Four of these stand on a robot's lifting plate and carry a fixture that is set down and picked up all day.

- Below: a steel foot, 100 × 50 mm, its top 268 mm above the floor. An M10 screw comes up through its centre, reaching 15 mm past the top. Two screw heads, 13 mm across, stand 35 mm either side of that centre.
- Above: a steel pad, 44 mm across, rests loosely with its underside 380 mm above the floor.
- The fixture also rests on two fixed collars of the robot, 378 mm above the floor. All four posts must be equally high, and at the right height against those collars, or the fixture rocks.
- Worst load on one post: 2.8 kN downward. Other parts take the side loads.
- The top must neither bruise nor rust indoors.
- 2,000 a year.

Strength hardly matters here: 2.8 kN on a solid 44 mm bar is under 2 MPa. Length and a durable end face matter.

I use bright C45 bar at its drawn diameter, so the lathe only faces both ends, breaks their edges and taps the foot end. Facing sets the length at 380 − 268 = 112 mm, the one size that all four must share. The drawing must hold it to ±0.05 mm after plating: at the ±0.3 mm usual for a length without a tolerance, two posts could differ by 0.6 mm. Tube would save weight, but would need a plug for the thread and a cap for the pad.

The 44 mm diameter gives the pad its whole face and leaves 6.5 mm to the screw heads on the foot. The M10 thread is 18 mm deep, 3 mm more than the screw reaches, so the screw tightens before it bottoms. Nickel plating keeps the landing face from rusting.

CAD program (build123d, mm):

```python
"""Support post. Its foot end lies at z = 0, which is 268 mm above the floor; z points up."""

from collections import namedtuple
from functools import cache
from build123d import *

UP, DOWN = (0, 0, 1), (0, 0, -1)
LEAD = 0.5  # chamfer on the edges of both ends
PLATE_TOP = 253
BEAM = 80
LOW_Z = 385
SHELF_Z = LOW_Z + BEAM / 2
SUPPORT_D = 44
SUPPORT_FOOT = (100, 50, 15)
STATION_PAD = (50, 45)
THREAD_PITCH = {3: 0.5, 4: 0.7, 5: 0.8, 6: 1, 8: 1.25, 10: 1.5, 12: 1, 16: 1, 22: 1.5}
Bore = namedtuple("Bore", "at along kind d depth blind mouth")


def bores(kind, points, z, d, depth, along=DOWN, blind=False, mouth=0):
    """Holes that start at points in the plane z, or at points in space where z is None."""
    return [Bore(tuple(p) if z is None else (*p, z), tuple(along), kind, d, depth, blind, mouth) for p in points]


def tapped(points, z, size, depth, along=DOWN, blind=False):
    return bores("tap", points, z, size, depth, along, blind)


def run_out(hole):
    """Diameter and depth of what the drill leaves under a blind thread or a blind reamed hole."""
    if hole.kind == "tap":
        pitch = THREAD_PITCH[hole.d]
        return round(hole.d - pitch + 0.001, 1), hole.depth + 3 * pitch
    return round(hole.d - 0.3, 1), hole.depth + 0.5


@cache
def hole_form(hole):
    r = hole.d / 2
    points = [(0, 0.1), (hole.mouth / 2, 0.1), (hole.mouth / 2, 0), (r, r - hole.mouth / 2)] if hole.mouth else [(0, 0.1), (r, 0.1)]
    if hole.blind and hole.kind != "drill":
        core, deep = run_out(hole)
        points += [(r, -hole.depth), (core / 2, -hole.depth), (core / 2, -deep), (0, -deep)]
    else:
        deep = hole.depth + (0 if hole.blind else 0.5)
        points += [(r, -deep), (0, -deep)]
    with BuildPart() as form:
        revolve(outline(points, Plane.XZ), Axis.Z)
    return form.part


def drill(holes):
    """Takes the holes out of the part that is being built."""
    forms = [mouth_of(h) * hole_form(h._replace(at=None, along=None)) for h in holes]
    add(forms, mode=Mode.SUBTRACT, clean=False)


def at(point, z=UP, x=None):
    return Plane(origin=point, x_dir=x, z_dir=z).location


def mouth_of(hole):
    return at(hole.at, -Vector(hole.along))


def outline(points, plane=Plane.XY):
    """A polygon; a third number rounds that corner."""
    with BuildSketch(plane) as sketch:
        Polygon(*[p[:2] for p in points], align=None)
        for x, y, r in (p for p in points if len(p) == 3):
            fillet(sketch.vertices().sort_by_distance((x, y, 0))[0], r)
    return sketch.sketch


def stepped(*steps, lead=LEAD):
    """The (radius, z) line of a turned piece from its (diameter, length) steps, with the outer edges chamfered."""
    line, z = [], 0
    for k, (d, length) in enumerate(steps):
        r = d / 2
        before = steps[k - 1][0] / 2 if k else 0
        after = steps[k + 1][0] / 2 if k + 1 < len(steps) else 0
        line += [(r - lead, z), (r, z + lead)] if r - before > 1.5 * lead else [(r, z)]
        z += length
        line += [(r, z - lead), (r - lead, z)] if r - after > 1.5 * lead else [(r, z)]
    return line


def half_section(line, bore=None):
    bore = bore or [(0, line[0][1]), (0, line[-1][1])]
    return outline(line + bore[::-1], Plane.XZ)


SUPPORT_L = SHELF_Z - STATION_PAD[1] - PLATE_TOP - SUPPORT_FOOT[2]
SUPPORT_POST = stepped((SUPPORT_D, SUPPORT_L))
SUPPORT_POST_HOLES = tapped([(0, 0)], 0, 10, 18, UP, blind=True)

with BuildPart() as part:
    revolve(half_section(SUPPORT_POST), Axis.Z)
    drill(SUPPORT_POST_HOLES)

result = part.part
```
